Users watch their flasks through the sloping front of a heated shaker's hood, and lift the hood by a handle fixed to this part.

- It spans the 439 mm between two side panes and is bonded to them.
- Its outer face measures 274.7 mm from the upper to the lower edge. There it meets an 8 mm top pane at an inside angle of 109.7° and an 8 mm lower pane at 120.3°. All joints are bonded and in full view.
- The steel handle stands on two posts, 9.8 mm across and 250 mm apart, centred 27 mm above the lower edge. M4 screws come from inside.
- A hard pull on the handle is 100 N.
- Chamber air reaches 80 °C; the room is at about 20 °C.
- It is cleaned with mild detergent.
- Quantity: 1,500 a year.

The pane must be clear, stiff enough to carry a handle, and easy to bond invisibly. Cast acrylic does all three: solvent cement fuses its edges, and they polish clear. I match the neighbours' 8 mm.

Each long edge is sawn at half the angle through which the hood turns there: 35.2° at the top and 29.8° at the bottom. The mitres meet face to face and widen the bonded joints to 9.8 and 9.2 mm. The ends are square and butt against the side panes. A tilted saw blade makes all this from flat sheet, without a forming tool and without the distortion of a drawn hood.

The two handle holes are 5 mm for M4 screws. Over 60 K acrylic grows about 0.8 mm more than steel across 250 mm, or 0.4 mm at each hole. The 0.5 mm of clearance round each screw takes that up, so the screws don't press on the holes' edges.

CAD program (build123d, mm):

```python
"""Hood front."""

from math import radians, tan
from build123d import *

DOWN = (0, 0, -1)
RIGHT = (1, 0, 0)
HANDS = (-1, 1)
UNDER = (Align.CENTER, Align.CENTER, Align.MAX)
SHEET = 1.5
SILL = 102
SEAL_GAP = 5.5
RIM = SILL + SHEET  # the tray's rim, on which the seals stand
PANE = 8
HOOD_IN = 219.5
HOOD_LINE = [(476, 427), (156, 404.5), (82, 140), (112, RIM + SEAL_GAP)]  # hinge edge, brow, lip, chin
HANDLE_X = 125
HANDLE_UP = 27
MAGNET, MAGNET_X, MAGNET_UP = 10, 122, 16


def hood_pane(k):
    """The outer face of the top (0), front (1) or chin (2): origin at its upper edge, y down the pane, z inward."""
    a, b = (Vector(0, *p) for p in HOOD_LINE[k:k + 2])
    return Plane(a, RIGHT, Vector(RIGHT).cross(b - a)), (b - a).length


def hood_mitre(k):
    """Half the turn of the hood at the upper edge of pane k; the chin's lower edge (3) is cut level."""
    if k == 3:
        return -hood_pane(2)[0].y_dir.get_angle(Vector(DOWN))
    return hood_pane(k - 1)[0].y_dir.get_angle(hood_pane(k)[0].y_dir) / 2 if k in (1, 2) else 0


def holes(places, d, depth=12, sink=None, point=False):
    """Holes from each place inward, countersunk if sink is given."""
    with BuildPart(mode=Mode.PRIVATE) as drill:
        Cylinder(d / 2, depth, align=UNDER)
        if sink:
            Cone(0, sink / 2, sink / 2, align=UNDER)
        if point:
            with Locations((0, 0, -depth)):
                Cone(0, d / 2, 0.3 * d, align=UNDER)
    add([place * drill.part for place in places], mode=Mode.SUBTRACT)


def plate(plane, outline, t):
    with BuildPart() as sheet:
        with BuildSketch(plane):
            Polygon(*outline, align=None)
        extrude(amount=t, dir=plane.z_dir)
    return sheet.part


k = 1

long, (start, end) = hood_pane(k)[1], (PANE * tan(radians(hood_mitre(j))) for j in (k, k + 1))
with BuildPart() as pane:
    add(plate(Plane.YZ.offset(-HOOD_IN), [(0, 0), (long, 0), (long - end, PANE), (start, PANE)], 2 * HOOD_IN))
    if k == 1:
        holes([Pos(s * HANDLE_X, long - HANDLE_UP, PANE) for s in HANDS], 5)
    if k == 2:
        holes([Pos(s * MAGNET_X, long - MAGNET_UP, PANE) for s in HANDS], MAGNET + 0.1)

result = pane.part
```
